This wall closes the front of a 430 mm cubic vacuum box and holds its window. Forty are needed a year.

Heights are from the wall's outer face, positions from its middle.
- Pane: glass, 356 mm square within 1 mm, 15 mm thick, with a 2 mm rubber strip round its edge. Its inner face lies 2 mm below the outer face, on a 0.6 mm plastic pad.
- Seal: O-ring 400 × 7 mm, on a line about 335 mm square; squeeze 20 to 28%. It must stay put while the pane is fitted.
- Clamping frame: 410 mm square, bottoms on the outer face, with a 367 mm square rebate 17 mm deep. Sixteen M6 studs hold it, at 95 mm pitch on a 380 mm square.
- The four neighbouring plates end on this wall's back and are welded there. Their inner faces are 205 mm from the middle above and 207 mm on the other sides.
- Clear view: at least 290 mm square.
- Load: 11.3 kN through the pane, full vacuum behind.
- Wiped with alcohol inside.

The pane needs a flat ledge, a groove and a surround at controlled heights, so I mill the wall from 20 mm 304 plate. That leaves a 10 mm wall with a 2 mm thick rim standing 10 mm proud. The rim carries the pane while the frame is off and fits the frame's rebate with 0.75 mm a side.

The pocket is 361.5 mm square, which leaves 2.75 mm round the glass. Its ledge lies 2.6 mm down, to suit the pad. The groove is 4.7 mm deeper, so the ring is held at 5.3 mm, a 24% squeeze. The groove's inner side is undercut 1.2 mm on the straights, but that lip does not hold the ring: the mouth is 9 mm wide for a 7 mm cord, and the ring, stretched 2% round the corners, is not pulled inwards between them. A thin film of vacuum grease in the groove must hold it while the pane is fitted.

The opening is 322 mm square. No stud hole pierces the wall, since the studs are welded on outside the seal. The pane's load, 8.5 N/mm, acts at most 34 mm from the next wall and bends the 10 mm plate with 6 × 8.5 × 34 / 10² = 17 MPa.

The model, in build123d:

```python
"""Front wall."""

from build123d import *

CUBE, EDGE_R = 430, 4
WALL, WINDOW_WALL = 8, 10
ROOT_FACE = 2  # an edge that butts on another plate is bevelled 45 degrees inside, down to this
OUT = CUBE / 2
FRONT_PLATE = (-OUT, -OUT, OUT, OUT)
PANE = 356
PANE_R = 8
PANE_Z = -2
STRIP_T, WINDOW_PLAY = 2, 0.75  # the strip keeps the pane's edge off the rim
POCKET, POCKET_R = PANE + 2 * (STRIP_T + WINDOW_PLAY), PANE_R + STRIP_T + WINDOW_PLAY
RIM_T, RIM_H = 2, 10  # the wall's rim carries the pane and pilots the frame
RIM, RIM_R = POCKET + 2 * RIM_T, POCKET_R + RIM_T
PAD_T = 0.6
LEDGE_Z = PANE_Z - PAD_T
CORD, SEAL_R = 7, 20  # the O-ring's cord, and the corner radius of its line
WINDOW_SEAL, SEAT_W, SEAT_DEPTH, SEAT_LAND = 335, 9, 4.7, 3  # groove in the ledge
SEAT, SEAT_R = WINDOW_SEAL - CORD, SEAL_R - CORD / 2  # its inner side, round which the ring is stretched 2%
OPENING, OPENING_R = SEAT - 2 * SEAT_LAND, SEAT_R - SEAT_LAND
UNDERCUT, UNDERCUT_L, BREAK = 1.2, 310, 0.3  # half dovetail along that side, its lip broken
HALF_DOVETAIL = [(SEAT / 2 + r, LEDGE_Z + z) for r, z in
                 ((-UNDERCUT, -SEAT_DEPTH), (5, -SEAT_DEPTH), (5, 1), (-BREAK - 1, 1), (0, -BREAK))]
DOWN = (Align.CENTER, Align.CENTER, Align.MAX)


def square_ring(outer, outer_r, inner, inner_r, height):
    with BuildPart(mode=Mode.PRIVATE) as part:
        with BuildSketch():
            RectangleRounded(outer, outer, outer_r)
            RectangleRounded(inner, inner, inner_r, mode=Mode.SUBTRACT)
        extrude(amount=height)
    return part.part


def plate(outline, thickness=WALL):
    """Edges that reach the cube's edges are rounded; the others are bevelled for welding."""
    left, bottom, right, top = outline
    with BuildPart(mode=Mode.PRIVATE) as part:
        with Locations(((left + right) / 2, (bottom + top) / 2)):
            Box(right - left, top - bottom, thickness, align=DOWN)
        butting = [e for e in part.edges().group_by(Axis.Z)[0] if max(map(abs, e.center())) < OUT - EDGE_R]
        if butting:
            chamfer(butting, thickness - ROOT_FACE)
        for plane in (Plane.XY, Plane.XZ, Plane.YZ):
            with BuildSketch(Pos(0, 0, -OUT) * plane.location):
                RectangleRounded(CUBE, CUBE, EDGE_R)
            extrude(amount=CUBE, both=True, mode=Mode.INTERSECT)
    return part.part


outline = FRONT_PLATE

with BuildPart() as part:
    add(plate(outline, WINDOW_WALL))
    add(square_ring(RIM, RIM_R, POCKET, POCKET_R, RIM_H))
    for size, radius, depth in ((POCKET, POCKET_R, LEDGE_Z), (OPENING, OPENING_R, -WINDOW_WALL)):
        with BuildSketch():
            RectangleRounded(size, size, radius)
        extrude(amount=depth, mode=Mode.SUBTRACT)
    with Locations((0, 0, LEDGE_Z)):
        add(square_ring(SEAT + 2 * SEAT_W, SEAT_R + SEAT_W, SEAT, SEAT_R, -SEAT_DEPTH), mode=Mode.SUBTRACT)
    with BuildSketch(*[Plane.XZ.rotated((0, 0, a)) for a in range(0, 360, 90)]):
        Polygon(*HALF_DOVETAIL, align=None)
    extrude(amount=UNDERCUT_L / 2, both=True, mode=Mode.SUBTRACT)

result = part.part
```
